- Job: fill the gap between a clamping block and the inside of a drone's carbon-fibre arm tube, so that two M3 screws don't pull the 0.8 mm wall inward.
- Datum: the tube's cut end, on its centreline.
- Screws cross the gap 6 mm and 32 mm inside the tube. The block meets the wall there with round posts 7 mm across.
- The gap is nominally 0.5 mm, and varies from 0.3 to 0.7 mm from arm to arm.
- The part goes in last, from the open end, through a slot 8.8 mm wide. It must come out again for service, when the block is still inside.
- Outdoors, damp, in lasting contact with carbon.
- 600 a year.

The gap varies by 0.4 mm, so one fixed thickness can't fill it. I make a flat strip in five thicknesses around 0.5 mm, and the fitter picks one by feeler gauge.

It is laser-cut from 5052-H32 sheet, which needs no tooling, and changing the thickness changes only the sheet. Bare aluminium corrodes against damp carbon, so it is anodised.

The strip is 8 mm wide. It covers the 7 mm posts and passes the 8.8 mm slot with 0.4 mm on each side. Two 3.4 mm holes clear the screws and leave 2.3 mm of metal beside each.

The inner end stops 4 mm past the far screw. The outer end stands 7 mm out of the tube, with a third 3.4 mm hole in it, so that a hook can draw the shim out. Corners of 3 mm radius help it to enter without catching.

The model, in FreeCAD:

```python
"""Root shim. Pushed in under the root block, so that the screws clamp the arm's walls without dishing them. A hook draws it out by its tab.
x runs into the arm from the drone's middle, so the tube's cut end is at x = 28. z = 0 is the inside of the tube's wall, on which the shim lies"""

import FreeCAD as App
import Part
from FreeCAD import Vector

M3_CLEAR = 3.4
ROOT_SCREWS = (34, 60)
SHIM_T, SHIM_W, SHIM_TAB = 0.5, 8, 24  # it takes up the play with which the root block slides in, and is chosen from 0.3 to 0.7 by feeler gauge

start, end = SHIM_TAB - 3, ROOT_SCREWS[1] + SHIM_W / 2
shim = Part.makeBox(end - start, SHIM_W, SHIM_T, Vector(start, -SHIM_W / 2, 0))
shim = shim.makeFillet(3, [e for e in shim.Edges if e.BoundBox.ZLength > SHIM_T / 2])
holes = [Part.makeCylinder(M3_CLEAR / 2, SHIM_T, Vector(x, 0, 0)) for x in (SHIM_TAB, *ROOT_SCREWS)]
shim = shim.cut(holes)

result = shim
Part.show(result)
```
